A pull-out handle slides through the front edge of a sheet-steel table top, and that thin edge alone lets it wobble. Design a second support for it underneath.

The handle has two 8 mm rods, 122 mm apart, running 12 mm below the underside of the top. Your support's face must be 25 mm behind the inside of the edge, as a friction hose fills that gap. The bent rods vary a little in spacing, and the holes in the edge are 8.8 mm.

Behind your piece, nuts 15 mm across their corners travel 35 mm along the rods and stop against it when the handle is fully out. The pull is then up to 180 N, the weight of the table. You have 26 mm of depth below the underside and at least 60 mm behind your face. The top is 2 mm steel, and nothing may show on its surface. 20,000 a year.

Two holes in line, a little over 25 mm apart, are what steady a sliding rod. With 8.8 mm holes here as well, the handle can cock by about 0.8/27, less than 2°, and a slightly wide or narrow rod still slides.

The support is a plain angle of 2 mm DC01, 146 mm long. Its upright stands 24 mm deep, inside the 26 mm available. The base runs 18 mm back, away from the edge, so it leaves the hose's gap free. It passes between the rods and the top, and the nuts clear it by 2.5 mm.

At full pull each nut bends the upright at its root with 90 N. About 24 mm of the width carries it, 12 mm to either side of the rod: 90 × 12/16 = 68 MPa, under half of the 140 MPa at which DC01 may begin to yield. If one nut touches first and takes all 180 N, it is 135 MPa, only just below that.

It is pierced and blanked in one stroke and bent on a brake. Spot welds hold the base to the top without screw heads on the surface. A broad, flat electrode on that side keeps their marks shallow, and these are ground flush before both parts are zinc plated together.

The part in FreeCAD (millimetres):

```python
"""Handle guide, drawn upside down: z = 0 is the top's underside, and +z points down.

+y points to the table's edge; the bend starts at y = 0, and the face is at y = 4.
"""

import math

import FreeCAD as App
import Part
from FreeCAD import Vector

SHEET = 2
BEND_R = 2
CORNER_R = 3
RIM_HOLE_Z = 14
HANDLE_SPAN = 122
HANDLE_HOLE = 8.8
GUIDE_L = 146
GUIDE_BASE = 18
GUIDE_H = 24

BENT = BEND_R + SHEET


def point(y, z):
    return Vector(-GUIDE_L / 2, y, z)


def bend(r):
    """Quarter arc about the bend's axis, from the base to the upright flange."""
    a = math.radians(45)
    middle = point(r * math.sin(a), BENT - r * math.cos(a))
    return Part.Arc(point(0, BENT - r), middle, point(r, BENT)).toShape()


# The bent sheet, seen from its end
profile = Part.Wire([
    Part.makeLine(point(-GUIDE_BASE, 0), point(0, 0)),
    bend(BENT),
    Part.makeLine(point(BENT, BENT), point(BENT, GUIDE_H)),
    Part.makeLine(point(BENT, GUIDE_H), point(BEND_R, GUIDE_H)),
    Part.makeLine(point(BEND_R, GUIDE_H), point(BEND_R, BENT)),
    bend(BEND_R),
    Part.makeLine(point(0, SHEET), point(-GUIDE_BASE, SHEET)),
    Part.makeLine(point(-GUIDE_BASE, SHEET), point(-GUIDE_BASE, 0)),
])
guide = Part.Face(profile).extrude(Vector(GUIDE_L, 0, 0))

# Outer corners of the base and of the upright flange
corners = []
for edge in guide.Edges:
    c = edge.CenterOfMass
    at_end = abs(abs(c.x) - GUIDE_L / 2) < 1e-4
    if at_end and (abs(c.y + GUIDE_BASE) < 1e-4 or abs(c.z - GUIDE_H) < 1e-4):
        corners.append(edge)
guide = guide.makeFillet(CORNER_R, corners)

# Handle holes
for x in (-HANDLE_SPAN / 2, HANDLE_SPAN / 2):
    hole = Part.makeCylinder(
        HANDLE_HOLE / 2, SHEET, Vector(x, BENT, RIM_HOLE_Z - SHEET), Vector(0, -1, 0)
    )
    guide = guide.cut(hole)

result = guide
Part.show(result)
```
